Each flank of the robot's rear shell has an opening for air. On the left the blower's exhaust leaves there; on the right the body just breathes. Please design the grille, one design for both sides if possible: 120,000 a year.

Measure from the robot's upright axis and the floor. The shell's outer face is a cylinder of about 160 mm radius, leaning in to 159.4 mm at z 70.5, with a 2 mm wall. The opening is 58.6 mm wide at the bottom, narrows by 0.6° a side, ends at z 67 and is open below, where the chassis rim lies at z 18.5. Behind it, ribs 16 mm wide stand with their outer faces at a radius of about 155.3 mm, one up to z 22 and one from z 63 upward. A foam pad of 50 × 38 × 3 mm, centred at z 42, goes on the inside.

Fingers must stay out. The shell is lowered over the grille at assembly.

Because the shell comes down from above and ribs stand behind the opening, the grille can simply be trapped, with no screws. It is moulded in ABS like the shell, so colour and texture match, and it is symmetrical, so one mould serves both flanks.

Its face continues the shell's cylinder and fills the opening with about 0.15 mm at each side and 0.2 mm at the top. A border reaches some 2 mm behind the shell's wall on both sides and keeps the grille from falling outward. The back, at a radius of 155.6 mm, lies about 0.1 to 0.4 mm from the flat ribs, which keep it from being pushed in.

Ten slots of 19 × 4 mm, in two columns of five, give about 760 mm² of opening and are too narrow for a finger. The bars between the rows are 3.5 mm high. Behind the slots the part is cored to a face 2.2 mm thick, which avoids sink marks there. The hollow is about 54 × 44 mm, from z 20.5 to z 64.7, and leaves walls of about 2 mm all round, which still meet the ribs. A hollow cut close round the foam, about 51 × 39 mm, would leave a solid frame 3 to 5 mm wide and about 4 mm thick, nearly twice the face, and sink marks would show along the grille's outer edges. The foam has 2 to 4 mm to spare in the hollow and reaches only 1 mm below the lowest slots, so it is glued in with a template that centres it at z 42. Everything draws outward, so the mould needs no slides.

CAD program (CadQuery, mm):

```python
"""Vent grille."""

import cadquery as cq

DRAFT = 0.6
SIDES = (-1, 1)  # left, right
BODY_R = 160
FLOOR = 12
SEAM = 18.5
CREASE = 70.5
DECK = 72
DECK_R = 148
SKIRT_TOP_R = 159.4
BACKING_R = 155.6
VENT_HALF = 28.8
VENT_TOP = 67
VENT_ROWS, VENT_LOW, VENT_PITCH, VENT_SLOT = 5, 26, 7.5, (19, 4)


def panel(w, h, r):
    return cq.Sketch().rect(w, h).vertices().fillet(r)


def spun_aft(*corners):
    """An outline of (r, z) revolved about the upright; its seam lies ahead."""
    return (
        cq.Workplane("XZ")
        .polyline([(-r, z) for r, z in corners])
        .close()
        .revolve(360, (0, 0), (0, 1))
    )


def skirt(inset=0):
    """The solid inside the rear wall's outer face."""
    return spun_aft((0, FLOOR), (BODY_R - inset + 0.1, FLOOR), (SKIRT_TOP_R - inset, CREASE), (0, CREASE))


def grille_hollow():
    """It leaves walls about as thick as the face, against sink marks."""
    low, high = SEAM + 2, VENT_TOP - 2.3
    return (
        cq.Workplane("YZ", origin=(DECK_R, 0, (low + high) / 2))
        .placeSketch(panel(2 * (VENT_HALF - 1.8), high - low, 2))
        .extrude(BODY_R - DECK_R, taper=DRAFT)
        .intersect(skirt(2.2))
    )


def make_vent_grille():
    """Built straight aft; it is turned to each flank."""
    top = VENT_TOP - 0.2
    height = top - SEAM

    face = (
        cq.Workplane("XY", origin=((DECK_R + BODY_R + 5) / 2, 0, SEAM))
        .rect(BODY_R + 5 - DECK_R, 2 * (VENT_HALF + 0.35))
        .extrude(height, taper=DRAFT)
    )
    # the border lies behind the shell's wall
    border = (
        cq.Workplane("XY", origin=((DECK_R + BODY_R) / 2, 0, SEAM))
        .rect(BODY_R - DECK_R, 2 * (VENT_HALF + 2.4))
        .extrude(height)
        .intersect(skirt(2.3))
    )
    drafted = (
        cq.Workplane("YZ", origin=(BACKING_R - 4, 0, (SEAM + top) / 2))
        .rect(4 * VENT_HALF, height)
        .extrude(BODY_R + 1 - (BACKING_R - 4), taper=DRAFT)
    )
    backing = spun_aft((0, FLOOR), (BACKING_R, FLOOR), (BACKING_R, DECK), (0, DECK))
    slots = (
        cq.Workplane("YZ", origin=(BODY_R + 0.5, 0, 0))
        .pushPoints([(s * (VENT_SLOT[0] / 2 + 1.7), VENT_LOW + k * VENT_PITCH) for s in SIDES for k in range(VENT_ROWS)])
        .placeSketch(panel(*VENT_SLOT, 0.6))
        .extrude(DECK_R - (BODY_R + 0.5), taper=DRAFT)
    )
    return (
        skirt()
        .intersect(face)
        .union(border)
        .intersect(drafted)
        .cut(backing)
        .cut(grille_hollow())
        .cut(slots)
    )


result = make_vent_grille()
```
